Two jets on a pump's shaft throw oil outward at 13,500 rpm. The cover over them must catch it, return it to a gutter and keep it from the vacuum side. Heights are from the joint with the column below.
- Column: bore 106, top face 123 across, four M4 threads on 115.
- Gutter floor: z = -12. A fixed tower, 62 across, rises inside to z = 17. Four M5 cap screws on a 94 mm circle hold the floor down; their heads, 8.5 across, rise to z = -7.
- Jets: z = 21.
- A sleeve, 42 to 47 across, pushes up with 200 N at z = 26. From z = 18 up it is slotted into four posts, and three quarters of the jets' oil passes between them.
- The rotor's grooved nose, 36 across, comes down through the top to z = 24; the hub widens at z = 42.
- Room: the spinning bell's bore narrows evenly from 157 at z = 0 to 96 at z = 38.
- Fore-vacuum, 80 C. 200 a year.

Oil should run home by its own weight, so the inside is a cone: 60 mm wide at z = 26 and 98 at z = 8. The jets strike its slope and the oil runs down. The bore continues in a spigot to z = -6, so oil drips into the gutter below the joint instead of lying against it.

I turn it from 6061, light and easy to cut, in line with the bore that it must centre. The spigot is 105.92 mm, only 0.04 mm clear per side, because the top bore runs close to the spinning nose: 37 mm over 36, for a length of 14 mm. The nose's grooves make that gap a labyrinth.

A groove of 103 mm root in the spigot squeezes a 2 mm O-ring by 25%. The outside follows the cone and stays clear of the bell. The flange is 6 mm thick, and each of the four screws holds 50 N of the sleeve's push.

The model, in FreeCAD:

```python
"""Oil cover. Its cone catches the oil that leaves the shaft, and its spigot drips it into the gutter, below the joint."""

import math

import FreeCAD as App
import Part
from FreeCAD import Vector

CLEAR = {3: 3.4, 4: 4.5, 5: 5.5, 6: 6.6, 8: 9, 10: 11}
SLIP = 0.08


def circle(d, count, z, start=0):
    """Points on a bolt circle, at height z."""
    angles = [math.radians(start + 360 * k / count) for k in range(count)]
    return [Vector(d / 2 * math.cos(a), d / 2 * math.sin(a), z) for a in angles]


FOOT_H = 32
LEG_L = 148
Z_BASE = FOOT_H + LEG_L
UPPER_W = 12
COLUMN_D = 124
COLUMN_TOP_D = 123
COLUMN_H = 186
COLUMN_FLANGE_T = 36
REGISTER_D = 106
REGISTER_Z = 166
Z_COLUMN = Z_BASE - COLUMN_FLANGE_T
UPPER_Z = 17
SPRING_L = 3
SLEEVE_H = 14
COVER_T, COVER_H, COVER_SPIGOT, COVER_BORE, COVER_CONE, COVER_GROOVE = 6, 40, 6, 98, (60, 8), (103, -4.4, -1.7)
Z_RETAINER, Z_COVER = Z_COLUMN + REGISTER_Z, Z_COLUMN + COLUMN_H
Z_UPPER = Z_RETAINER + UPPER_Z
Z_SLEEVE = Z_UPPER + UPPER_W + SPRING_L
CEILING = Z_SLEEVE + SLEEVE_H - Z_COVER
NOSE_D = 36
COVER_HOLES = circle(115, 4, 0, 45)


def up(z, places):
    """The same pattern at another height."""
    return [place + Vector(0, 0, z) for place in places]


def turned(*corners):
    """Revolves a half section; a corner is (diameter, z) or (diameter, z, chamfer)."""
    points = [Vector(corner[0] / 2, 0, corner[1]) for corner in corners]
    outline = []
    for i, corner in enumerate(corners):
        point = points[i]
        if len(corner) == 3:
            for neighbour in (points[i - 1], points[(i + 1) % len(points)]):
                outline.append(point + (neighbour - point).normalize() * corner[2])
        else:
            outline.append(point)
    half = Part.Face(Part.makePolygon(outline + [outline[0]]))
    return half.revolve(Vector(0, 0, 0), Vector(0, 0, 1), 360)


def ring(bore, d, low, high):
    return turned((bore, low), (d, low), (d, high), (bore, high))


def grooves(shape, rows, open_to):
    for root, low, high in rows:
        shape = shape.cut(ring(root, open_to, low, high))
    return shape


def holes(shape, places, d, depth):
    for place in places:
        shape = shape.cut(Part.makeCylinder(d / 2, depth, place, Vector(0, 0, -1)))
    return shape


(cone_d, cone_z), wall = COVER_CONE, REGISTER_D - COVER_BORE
cover = turned((COVER_BORE, -COVER_SPIGOT), (REGISTER_D - SLIP, -COVER_SPIGOT, 0.5), (REGISTER_D - SLIP, 0), (COLUMN_TOP_D, 0),
               (COLUMN_TOP_D, COVER_T), (REGISTER_D, COVER_T), (REGISTER_D, cone_z + wall), (cone_d + wall, COVER_H),
               (NOSE_D + 1, COVER_H), (NOSE_D + 1, CEILING), (cone_d, CEILING), (COVER_BORE, cone_z))
cover = grooves(cover, [COVER_GROOVE], COLUMN_D)
cover = holes(cover, up(COVER_T, COVER_HOLES), CLEAR[4], COVER_T)

result = cover
Part.show(result)
```
